A robot's lifting deck has an opening of 250 x 120 mm, and the lift's gears turn close to it. This part keeps fingers and dropped screws out.

Datum: the deck's underside; distances forward from the deck's middle.
- The opening runs from 425 to 545 mm, in the middle of the width.
- The deck rests on a welded frame of 40 mm square tubes whose outer corners have a 4.5 mm radius. Two tubes run lengthwise with 296 mm between them. A cross tube joins them, its inner face at 562 mm.
- The deck must still lie flat on the tubes.
- With the deck lowered, a fixed gear cover stands 4 mm below the deck's underside, from 228 to 458 mm.
- It stays in place when the deck is unscrewed.
- 100 a year.

Only 4 mm separate the lowered deck from the gear cover, so the guard must be thin and lie flush with the tubes' tops. A flat 1.5 mm sheet does this and leaves 2.5 mm below it.

It needs no brackets. The plate measures 298.2 x 151.1 mm, so three of its edges reach 1.1 mm past the tubes' inner faces, into the hollow of their rounded corners. They rest there at just the right depth and are welded from above. The beads are ground flush with the tubes' tops, so that nothing stands up under the deck. Two corners have a 3 mm radius.

The fourth edge is free. It lies at 412 mm, 13 mm beyond the opening, so a finger can't hook round it. DC01 is cheap and welds easily to the tubes. The part is one laser cut without a bend, and is powder coated with the frame.

CAD program (build123d, mm):

```python
"""Window plate."""

import math
from functools import cache
from build123d import *

BEAM_X = 168
SKIN = 1.5
WINDOW_PLATE_Y = -412  # a floor under the deck's window keeps fingers and dirt out of the lift
BEAM = 40
BEAM_R = 4.5
BEAM_L = 1204
END_TUBE_Y = (BEAM_L - BEAM) / 2
Z = (0, 0, 1)


def outline(*corners):
    """A face through corners (x, y) or (x, y, radius)."""
    with BuildSketch() as sketch:
        with BuildLine():
            Polyline(*[c[:2] for c in corners], close=True)
        make_face()
        for x, y, r in (c for c in corners if len(c) == 3):
            fillet(sketch.vertices().sort_by_distance((x, y, 0))[0], r)
    return sketch.sketch


@cache
def make_window_plate():
    """Lies flush with the tubes' tops, with its edges in their corner rounds.
    Forward is -y from the deck's middle; z = 0 is the plate's underside, 1.5 mm below the deck's."""
    reach = round(BEAM_R - math.sqrt(BEAM_R ** 2 - (BEAM_R - SKIN) ** 2) - 0.05, 1)
    x, y = BEAM_X - BEAM / 2 + reach, BEAM / 2 - END_TUBE_Y - reach
    with BuildPart() as plate:
        extrude(outline((-x, y, 3), (x, y, 3), (x, WINDOW_PLATE_Y), (-x, WINDOW_PLATE_Y)), SKIN, dir=Z)
    return plate.part


result = make_window_plate()
```
